Cooling air enters an outdoor battery cabinet low in one door, through a filter mat, and this panel closes that inlet on the inside. It holds the mat in place, lets the air through by natural draught, and is taken off by a fitter whenever the mat is changed. From the middle of the door's window, which is 338 x 69 mm like the mat, four M4 threads lie at ±181 across and ±32 up. The mat is 17 mm thick and has 16.5 mm of depth between the panel and the hood outside, so it presses lightly on the panel. A hinge arm 204 mm to one side and the door seal 74 mm below the middle limit the room. The air is damp at times, from -10 °C upward; 300 cabinets a year need one each.

A flat plate is enough here, because the door behind it is flat and the mat pushes with only 0.5 mm of squeeze. It measures 382 x 84 mm, which covers the window by 22 mm at the ends and 7.5 mm above and below. The material is 1.5 mm galvanised sheet, laser-cut and powder coated against damp; 300 a year would not pay for a punching tool.

Air passes 24 slots of 72 x 6 mm, in four columns and six rows. They open 24 x 424 mm² = 102 cm², or 44% of the mat. Webs of 5 mm between the rows hold the fleece back. The slotted field ends 4 mm inside the mat's edge all round, so air has no straight way round the filter.

Only four screws hold the panel, one near each corner, which keeps a change of mat short. Their 4.8 mm holes give M4 screws 0.4 mm of play all round.

The part in CadQuery (millimetres):

```python
"""Low vent."""

import cadquery as cq

THIN = 1.5
LOW_VENT = (-445, 209, 382, 84, 72, 86, 6, 11, 2, 2)
VENT_COLUMNS, VENT_SLOT, VENT_EDGE, VENT_HOLE = 4, 6, 10, 4.8

_, _, w, h, length, pitch, rows, row_pitch, across, up = LOW_VENT

result = (
    cq.Workplane("XY")
    .box(w, h, THIN, centered=(True, True, False))
    .edges("|Z")
    .fillet(4)
    .faces(">Z")
    .workplane()
    .rarray(w - 2 * VENT_EDGE, h - 2 * VENT_EDGE, across, up)
    .hole(VENT_HOLE)
    .faces(">Z")
    .workplane()
    .rarray(pitch, row_pitch, VENT_COLUMNS, rows)
    .slot2D(length, VENT_SLOT)
    .cutThruAll()
)
```
